We need the turning member of a test table's upright axis, six a year. It hangs the motor's rotor and the encoder, and carries a yoke with everything above it: 22 kN, 2,600 N m peak, 3 arcsec. Heights are above the floor.

- Bearing inner ring: bore 395 mm, from 325 to 390. It is screwed up from below by 46 M8 on a 415 mm circle.
- Rotor: bore 750 mm, top at 510, 18 M8 from below on a 782 mm circle.
- Encoder ring: bore 308 mm, hung at 318.5 by six M5 on a 326 mm circle.
- Yoke: seat at 612, 600 mm across, centring bore 250 mm, 12 M16 on a 300 mm circle.
- A plate on top at 622 takes four M6 on a 226 mm circle.
- A slip ring, 194 mm across its flange, stands on the axis and must lift out upward.
- A fixed ring, 824 mm inside, surrounds the top from 580 to 608; dust must stay out.

One casting ties four seats together, so no joint between them can shift. I choose cast iron for stiffness and because it grows with the bearing. It is sand cast round a single core.

A 30 mm deck carries the yoke and takes the M16 threads through its full depth. Peak torque loads each screw with 2,600 / 0.15 / 12 = 1.4 kN, which friction holds. A barrel, about 25 mm thick and twice that behind the journal, reaches down to the bearing, and a skirt to the rotor; six ribs stiffen the deck between them.

The journal touches only the upper 30 mm of the bearing's bore. That centres the ring, while the shoulder at 390 sets it square; the two are ground together. Journal, rotor seat and encoder seat are cut in one holding, so they share one axis.

The hole through the deck is 202 mm, which lets the slip ring out. The rim, 816 mm across, leaves a 4 mm gap to the fixed ring. An open gap does not keep dust out, so I ask the fixed ring's designer for a brush strip 7 mm high, glued round the inside of that ring so that it sweeps the rim. A strip of only 4 mm would lift off wherever the rim, which stays as cast, runs out of true. The deck has no vents, for even four of 8 mm would let dust into the motor from above.

The part in CadQuery (millimetres):

```python
"""Azimuth spindle."""

import math
import cadquery as cq

STOCK = 4                           # left on cast faces that are machined
AZ_BORE_R = 197.5
AZ_INNER_Z1 = 390
AZ_INNER_BOLT_R = 207.5
AZ_BEARING_BOLTS = 48
AZ_ROTOR_R = 375
AZ_ROTOR_Z1 = 510
AZ_ROTOR_BOLT_R = 391
SPINDLE_R, SPINDLE_TOP, SPINDLE_END, SPINDLE_SEAT_R = 408, 612, 318.5, 300
SPINDLE_SPIGOT_R, SPINDLE_SPIGOT_Z, SPINDLE_BORE_R = 125, 622, 148
AZ_SCALE_BORE_R = 154
AZ_SCALE_BOLT_R = 163
YOKE_BOLT_R = 150
AZ_SLIP_FLANGE_R = 97
SPINDLE_HOLE_R = AZ_SLIP_FLANGE_R + 4   # the slip ring lifts out through it with its leads
THREAD_PITCH = {5: 0.8, 6: 1.0, 8: 1.25, 16: 2.0}
TAP_DRILL = {5: 4.2, 6: 5.0, 8: 6.8, 16: 14.0}
POINT = 0.18                        # length of a 140 degree drill's point, in diameters
PILOT_PLAY, WIDE_PLAY = 0.1, 0.2    # what comes off the radius of pilots that are trued with a dial before their screws are tightened
UP = (0, 0, 1)
DOWN = (0, 0, -1)


def polar(radius, angle, z=0.0):
    return radius * math.cos(math.radians(angle)), radius * math.sin(math.radians(angle)), z


def circle_of(radius, count, z=0.0, start=0.0):
    return [polar(radius, start + 360 * k / count, z) for k in range(count)]


def spin(points):
    """Revolves (radius, z) points about z."""
    return cq.Workplane("XZ").polyline(points).close().revolve(360, (0, 0, 0), (0, 1, 0))


def ring(z, *radii):
    """Picks the circular edges of these radii at a height."""
    return lambda e: (e.geomType() == "CIRCLE" and abs(e.Center().z - z) < 0.01
                      and any(abs(e.radius() - r) < 0.01 for r in radii))


def tapped(points, along, size, depth, blind=True):
    """Cutters for like holes: where they start, which way they go, and how deep. Threads are drawn at the major diameter."""
    profile = [(0, 0), (size / 2, 0), (size / 2, depth)]
    if blind:
        drill = TAP_DRILL[size]
        drilled = depth + 2 * THREAD_PITCH[size]    # depth at the drill's full diameter
        profile += [(drill / 2, depth), (drill / 2, drilled), (0, drilled + POINT * drill)]
    else:
        profile.append((0, depth))
    cutter = spin(profile)
    if along == DOWN:
        cutter = cutter.rotate((0, 0, 0), (1, 0, 0), 180)
    return cq.Workplane("XY").pushPoints(points).eachpoint(cutter.val())


SPINDLE_DECK_Z, SPINDLE_PILOT_Z, SPINDLE_NECK_R = SPINDLE_TOP - 30, AZ_INNER_Z1 - 30, 172
SPINDLE_HOLES = {
    "yoke": tapped(circle_of(YOKE_BOLT_R, 12, SPINDLE_TOP, 15), DOWN, 16, 30, False),
    "drive plate": tapped(circle_of(113, 4, SPINDLE_SPIGOT_Z), DOWN, 6, 14),
    "bearing": tapped([p for k, p in enumerate(circle_of(AZ_INNER_BOLT_R, AZ_BEARING_BOLTS, AZ_INNER_Z1)) if k % (AZ_BEARING_BOLTS // 2)], UP, 8, 19),   # the bearing's own screws take two places
    "rotor": tapped(circle_of(AZ_ROTOR_BOLT_R, 18, AZ_ROTOR_Z1), UP, 8, 23),
    "scale": tapped(circle_of(AZ_SCALE_BOLT_R, 6, SPINDLE_END), UP, 5, 12)}


def spindle_body():
    """The spindle as the pattern has it: a deck with a skirt for the rotor and a barrel for the bearing."""
    skirt = AZ_ROTOR_Z1 - 8 - STOCK
    body = (
        spin([(0, SPINDLE_END - 5 - STOCK), (SPINDLE_NECK_R + 1, SPINDLE_END - 5 - STOCK), (SPINDLE_NECK_R + 2, SPINDLE_PILOT_Z - 12),
              (AZ_BORE_R + 3, SPINDLE_PILOT_Z), (AZ_BORE_R + 4, AZ_INNER_Z1 - STOCK),
              (224, AZ_INNER_Z1 - STOCK), (229, SPINDLE_DECK_Z), (AZ_ROTOR_R - 15, SPINDLE_DECK_Z), (AZ_ROTOR_R - 12, skirt),
              (SPINDLE_R - 2, skirt), (SPINDLE_R, SPINDLE_DECK_Z),
              (SPINDLE_R - 0.6, SPINDLE_TOP - 6), (SPINDLE_SEAT_R + 10, SPINDLE_TOP - 6), (SPINDLE_SEAT_R, SPINDLE_TOP + STOCK),
              (SPINDLE_SPIGOT_R + STOCK + 1, SPINDLE_TOP + STOCK),
              (SPINDLE_SPIGOT_R + STOCK, SPINDLE_SPIGOT_Z + STOCK), (0, SPINDLE_SPIGOT_Z + STOCK)])
        .edges().filter(ring(SPINDLE_DECK_Z, 229, AZ_ROTOR_R - 15)).fillet(12)
        .edges().filter(ring(SPINDLE_TOP - 6, SPINDLE_R - 0.6)).fillet(3)
    )
    rib = (
        cq.Workplane("YZ", origin=(215, 0, 0))
        .polyline([(-9, SPINDLE_DECK_Z + 2), (-7, AZ_ROTOR_Z1 + 15), (7, AZ_ROTOR_Z1 + 15), (9, SPINDLE_DECK_Z + 2)]).close()
        .extrude(AZ_ROTOR_R - 215)
    )
    for k in range(6):
        body = body.union(rib.rotate((0, 0, 0), (0, 0, 1), 60 * k))
    return body


def spindle_core(prints=10):
    return (
        spin([(0, SPINDLE_END - 5 - prints), (SPINDLE_BORE_R, SPINDLE_END - 5 - prints), (SPINDLE_BORE_R, AZ_INNER_Z1 - 10),
              (200, AZ_INNER_Z1 + 42), (203, SPINDLE_DECK_Z),
              (SPINDLE_HOLE_R, SPINDLE_DECK_Z), (SPINDLE_HOLE_R, SPINDLE_SPIGOT_Z + prints), (0, SPINDLE_SPIGOT_Z + prints)])
        .edges().filter(ring(AZ_INNER_Z1 - 10, SPINDLE_BORE_R)).fillet(10)
        .edges().filter(ring(AZ_INNER_Z1 + 42, 200)).fillet(10)
        .edges().filter(ring(SPINDLE_DECK_Z, 203)).fillet(12)
        .edges().filter(ring(SPINDLE_DECK_Z, SPINDLE_HOLE_R)).fillet(6)
    )


journal, rotor, scale, spigot = AZ_BORE_R, AZ_ROTOR_R - WIDE_PLAY, AZ_SCALE_BORE_R - WIDE_PLAY, SPINDLE_SPIGOT_R - PILOT_PLAY
spindle = (
    spindle_body()
    .cut(spindle_core())
    .cut(spin([(0, SPINDLE_END - 5), (scale, SPINDLE_END - 5), (scale, SPINDLE_END), (journal, SPINDLE_END), (journal, AZ_INNER_Z1),
               (250, AZ_INNER_Z1), (250, 300), (0, 300)]))
    .cut(spin([(350, AZ_ROTOR_Z1 - 8), (rotor - 1, AZ_ROTOR_Z1 - 8), (rotor, AZ_ROTOR_Z1 - 7), (rotor, AZ_ROTOR_Z1),
               (420, AZ_ROTOR_Z1), (420, 480), (350, 480)]))
    .cut(spin([(0, SPINDLE_SPIGOT_Z), (spigot - 1, SPINDLE_SPIGOT_Z), (spigot, SPINDLE_SPIGOT_Z - 1), (spigot, SPINDLE_TOP),
               (320, SPINDLE_TOP), (320, 640), (0, 640)]))
)
for holes in SPINDLE_HOLES.values():
    spindle = spindle.cut(holes)

result = spindle
```
